Fingers and loose wires must stay away from the top of a heated platen. Design the earthed cover over it.

Datum: centre of the platen's top face, y to the rear. The platen is 152 × 82 mm and runs at up to 225 °C. Four spacers, 8 mm high, at x ±70, y ±33.5 hold the cover off it; M5 screws pass through, and a 6 mm plate clamps the cover from above.

Two heaters end in the platen's rear face at x ±42, 10 mm below the datum, in 10 mm bores. Their live leads come out there and must be shut in from behind and below.

Two cables leave to the rear through M12 glands with nuts 15 mm across flats. They come out of a wiring channel, 58 mm wide and 7 mm deep, that runs from front to rear along the middle of the platen's top. An M4 earth stud is needed.

Nothing may hang lower than 19 mm below the datum, where the cap is pressed. Annual need is 2,000 pieces.

The pressing load only squeezes it flat between spacers and plate, so I fold it from 1.2 mm DC01 sheet, laser-cut and powder coated, with the earth point left bare.

The tray is 173 × 100 mm. That leaves an air gap of about 9 mm at the platen's sides and 8 mm at front and rear. The walls are 22 mm deep and reach 12.8 mm below the platen's top.

That isn't enough at the rear, where the heater bores reach 15 mm down. Over a width of 124 mm the rear wall therefore drops to 27 mm and folds inward by 8 mm. The lip ends 1 mm from the platen and closes the space under the leads, yet stays above the pressing level.

The two gland holes are 12.4 mm, 22 mm apart, so the nuts' corners pass each other. They sit 12 mm below the top, clear of the bend. Holes for the four screws and the earth stud are in the top.

CAD program (FreeCAD, mm):

```python
"""Heater cover. The origin is the centre of its top face, 9.2 mm above the platen's top; y to the rear, z up."""

import math

import FreeCAD as App
import Part
from FreeCAD import Vector

CLEAR = {3: 3.4, 4: 4.5, 5: 5.5, 8: 8.2}
SEAM = 0.3
HOOD_EARTH_AT = (0, 22)
CORNER_PITCH = (140, 67)
HOOD_W, HOOD_L, HOOD_H = 173, 100, 22
GUARD_W, GUARD_H, GUARD_LIP = 124, 27, 8  # the cover's rear wall folds in under the heaters' leads
GLAND_HOLE = 12.4
GLAND_X = 11
GLAND_DROP = 12
SHEET_T = 1.2
BEND = 2 * SHEET_T
STUD_D = 4
CORNERS = [(x * CORNER_PITCH[0] / 2, y * CORNER_PITCH[1] / 2) for x in (-1, 1) for y in (-1, 1)]


def flange(at, out, to, length, depth, t=SHEET_T, r=SHEET_T, ears=0):
    """A square bend and its wall. It leaves the outer face at `at`, heading `out`, and turns toward `to`."""
    at, out, to = Vector(*at), Vector(*out), Vector(*to)
    axis = out.cross(to)
    outer, c = r + t, math.sqrt(0.5)

    def point(x, y):
        return at + out * x + to * y

    def extrude_both(wire, half):
        return Part.Face(wire).extrude(axis * (2 * half)).translated(axis * -half)

    bend = Part.Wire([
        Part.Arc(point(0, 0), point(outer * c, outer - outer * c), point(outer, outer)).toShape(),
        Part.LineSegment(point(outer, outer), point(r, outer)).toShape(),
        Part.Arc(point(r, outer), point(r * c, outer - r * c), point(0, t)).toShape(),
        Part.LineSegment(point(0, t), point(0, 0)).toShape(),
    ])
    wall = Part.makePolygon([
        point(r, outer),
        point(outer, outer),
        point(outer, depth),
        point(r, depth),
        point(r, outer),
    ])
    return extrude_both(bend, length / 2).fuse(extrude_both(wall, length / 2 + ears))


def tray(w, length, h, t, r):
    """A sheet with four edges turned down; the side walls close the corners."""
    flat_w, flat_l = w - 2 * (r + t), length - 2 * (r + t)
    sheet = Part.makeBox(flat_w, flat_l, t, Vector(-flat_w / 2, -flat_l / 2, -t))
    for s in (-1, 1):
        sheet = sheet.fuse(flange((s * flat_w / 2, 0, 0), (s, 0, 0), (0, 0, -1), flat_l, h, t, r, ears=r + t - SEAM))
        sheet = sheet.fuse(flange((0, s * flat_l / 2, 0), (0, s, 0), (0, 0, -1), flat_w, h, t, r, ears=r - SEAM))
    return sheet


guard = Part.makeBox(
    GUARD_W, SHEET_T, GUARD_H - HOOD_H - BEND,
    Vector(-GUARD_W / 2, HOOD_L / 2 - SHEET_T, BEND - GUARD_H),
)

cover = (
    tray(HOOD_W, HOOD_L, HOOD_H, SHEET_T, SHEET_T)
    .fuse(guard)
    .fuse(flange((0, HOOD_L / 2, BEND - GUARD_H), (0, 0, -1), (0, -1, 0), GUARD_W, GUARD_LIP))
)

holes = [Part.makeCylinder(CLEAR[5] / 2, SHEET_T, Vector(x, y, -SHEET_T)) for x, y in CORNERS]
holes.append(Part.makeCylinder(STUD_D / 2, SHEET_T, Vector(*HOOD_EARTH_AT, -SHEET_T)))
for x in (-GLAND_X, GLAND_X):
    holes.append(
        Part.makeCylinder(GLAND_HOLE / 2, SHEET_T, Vector(x, HOOD_L / 2 - SHEET_T, -GLAND_DROP), Vector(0, 1, 0))
    )

result = cover.cut(holes).removeSplitter()
Part.show(result)
```
